We need the front leg for a welded cabinet frame that carries the loading end of a moving table. Heights count from the floor, other sizes from the leg's axis.

The leg stands on a 20 mm steel plate whose top is at 145 mm, and reaches the underside of a 20 mm steel deck at 610 mm. The levelling foot under the plate sits 16.5 mm inward and 16.5 mm rearward of the axis. Its M30 stud comes up through the plate into the leg, 20 mm as set and up to 56 mm with the foot screwed right in. Horizontal 80 x 80 mm steel tubes, centred at 185 and 570 mm, butt against its inner and rear faces and are cut to suit. Cover panels lie 40 mm from the axis on the two outer sides.

On an uneven floor the 1,700 kg machine may rest on two feet, which puts 8.3 kN on this leg. It is indoors and dry. Each machine has two, so 300 a year.

The tubes that butt against the leg are 80 mm square, and the covers allow 40 mm from the axis. An 80 x 80 mm section therefore lies flush with the tubes and the covers. Its corners are rounded to 9 mm, which leaves a flat 62 mm wide, so the side walls of each tube meet the rounding. The gap there is filled with weld, ground flush on the cover sides. I take S235 tube with a 6 mm wall, which welds readily to its neighbours, and saw it square to 610 - 145 = 465 mm.

The section has about 1,680 mm² at its weakest place, so 8.3 kN gives 5 N/mm². The foot's offset adds a moment of 137 N m each way, about 7 N/mm² together. At 12 N/mm² in all, strength does not decide the wall. The foot's stud limits it: the stud reaches 16.5 + 15 = 31.5 mm from the axis and the inside of the wall is at 34 mm, which leaves 2.5 mm.

Plate and deck cover both ends. A 6 mm hole at mid-height in the rear face lets hot gas out during welding. It lies between the two tube joints and so stays open. Nothing is screwed to the leg, so it has no other holes.

CAD program (FreeCAD, mm):

```python
"""Cabinet leg. The origin is on its axis at mid-height, 377.5 above the floor; +Z is up and +Y is to the rear."""

import FreeCAD as App
import Part
from FreeCAD import Vector

SKIRT_Z = 145
DECK_Z = 630
CAB_TUBE, CAB_WALL = 80, 6
PLATE = 20
CAB_LEG_Z = (SKIRT_Z, DECK_Z - PLATE)


def size_of(span):
    return span[1] - span[0]


def slab(u, v, radius, length):
    box = Part.makeBox(u, v, length, Vector(-u / 2, -v / 2, -length / 2))
    upright = [e for e in box.Edges if abs(e.CenterOfMass.z) < 1e-6]
    return box.makeFillet(radius, upright)


def box_tube(u, v, wall, length):
    """A hollow section about the origin, with a vent hole for welding."""
    outer = slab(u, v, 1.5 * wall, length)
    inner = slab(u - 2 * wall, v - 2 * wall, wall / 2, length)
    vent = Part.makeCylinder(6 / 2, v / 2, Vector(0, 0, 0), Vector(0, 1, 0))
    return outer.cut(inner).cut(vent)


result = box_tube(CAB_TUBE, CAB_TUBE, CAB_WALL, size_of(CAB_LEG_Z))
Part.show(result)
```
